- Leads glue from a cartridge's nose into a small hose.
- Datum: the holder's bottom plate, 8 mm thick; the cartridge rests on its upper face.
- The plate has a hexagonal hole, 22.3 mm across flats. The piece must not turn in it while the cartridge is screwed on or off.
- For a change, the piece is pushed up 15 mm with the cartridge and must still be held against turning.
- Cartridge nose: M15 x 1.5, 14 mm long, pointing down. It seals on a flat washer 15 x 7 x 2.5, squeezed by 0.5.
- Outlet below: an M5 hose elbow with 4 mm of thread.
- Glue at up to 7 bar; cleaned with solvent and scraped.
- 300 a year.

Hexagon bar of 22 mm fits the 22.3 mm hole as it comes, so the key costs no milling. The rest is turned in one lathe job. I use 303 stainless steel because glue, solvent and scrapers would soon spoil a coated surface, and it cuts well.

In use the hexagon stands 4 mm up into the plate. It is 20 mm long, so after a 15 mm push it still fills all 8 mm of the plate and holds against turning.

The nose then reaches 10 mm into the piece. With 2 mm for the squeezed washer the bore is 12 mm deep. Its last 3 mm are relieved to 15.4 mm, so the tap runs out and the washer lies flat. At 7 bar the nose is pushed off with 0.7 × 177 = 124 N, little for six turns of thread.

Below, the body tapers from 12 to 8 mm and ends in the M5 thread.

The part in CadQuery (millimetres):

```python
"""Outlet adapter, upright as in use. Z = 0 is the hexagon's upper end, 4 mm above the underside of the holder's bottom plate."""

import math
import cadquery as cq

BOTTOM_T = 8
NOSE_D = 15
NOSE_L = 14
GASKET_T = 2.5
GASKET_SQUEEZE = 0.5
ADAPTER_AF, ADAPTER_HEX, ADAPTER_L, ADAPTER_CONE = 22, 20, 41, (12, 8)
ADAPTER_KEYED = 4
NOSE_RELIEF = (15.4, 3)
CORE = {3: 2.5, 4: 3.3, 5: 4.2, 6: 5.0, 8: 6.8}


def rod(z, d, length):
    return cq.Workplane("XY", origin=(0, 0, z)).circle(d / 2).extrude(length)


def turned(profile):
    """Revolves a list of (radius, z) about Z."""
    return cq.Workplane("XZ").polyline(profile).close().revolve(360, (0, 0, 0), (0, 1, 0))


def hexagon(af, z0, z1):
    return cq.Workplane("XY", origin=(0, 0, z0)).polygon(6, 2 * af / math.sqrt(3)).extrude(z1 - z0)


NOSE_DEPTH = NOSE_L + ADAPTER_KEYED - BOTTOM_T + GASKET_T - GASKET_SQUEEZE

wide, narrow = ADAPTER_CONE
adapter = (
    hexagon(ADAPTER_AF, -ADAPTER_HEX, 0)
    .union(turned([(0, -ADAPTER_L), (narrow / 2, -ADAPTER_L), (wide / 2, -ADAPTER_HEX), (0, -ADAPTER_HEX)]))
    .cut(rod(-NOSE_DEPTH, NOSE_D, NOSE_DEPTH))  # the nose seals on a washer at the floor of this thread
    .cut(rod(-NOSE_DEPTH, *NOSE_RELIEF))
    .cut(rod(-ADAPTER_L, CORE[5], ADAPTER_L))
    .cut(rod(-ADAPTER_L, 5, 7))
)

result = adapter
```
